A robot's water tank stands in a tray above the electronics. Pipes and wires leave the tank through ports in the tray, and spilt fluid must not follow them down.

- Port: a round-ended opening, 9 × 14 mm.
- Round it the tray has a round-ended recess, 15.4 × 20.4 mm and 1.0 mm deep. The tank's flat underside lies level with the recess's rim.
- The tank is screwed down elsewhere, so the seal must not push it up hard.
- It has to stay in place while the tank is lowered on it.
- Splashes of water and cleaning fluid, no pressure.
- Two in each robot, 120,000 a year.

Only splashes have to be stopped, and the tank must not be lifted, so a soft foam ring is enough. Closed cells keep it from soaking up fluid like a sponge.

The ring is 15 × 20 mm outside and 9 × 14 mm inside. That gives a 3 mm band all round, with 0.2 mm of play in the recess. It is 1.5 mm thick before fitting. The tank presses it to the recess's 1.0 mm, which is a squeeze of 33 % and takes up small errors in both mouldings.

The outline is flat, so it is die-cut from sheet. The sheet is self-adhesive on one side, and the ring stays in its recess while the tank comes down. A moulded rubber ring would seal against pressure too, but it would push harder and need a tool of its own.

The part in build123d (millimetres):

```python
"""Port gasket."""

from build123d import *

FOAM_T = 1.5
PORT_W = 9
PORT_L = 14
PORT_BAND = 3


def oval(w, l, at=((0, 0),)):
    """Round-ended, w along x and l along y."""
    with BuildSketch() as sketch:
        with Locations(*at):
            SlotOverall(max(w, l), min(w, l), rotation=90 * (l > w))
    return sketch.sketch


def prism(sketch, z0, z1, mode=Mode.ADD):
    extrude(Pos(Z=z0) * sketch, z1 - z0, dir=(0, 0, 1), mode=mode)


def port_gasket_outline():
    return oval(PORT_W + 2 * PORT_BAND, PORT_L + 2 * PORT_BAND) - oval(PORT_W, PORT_L)


with BuildPart() as gasket:  # keeps spilt fluid in the tank's well
    prism(port_gasket_outline(), 0, FOAM_T)

result = gasket.part
```
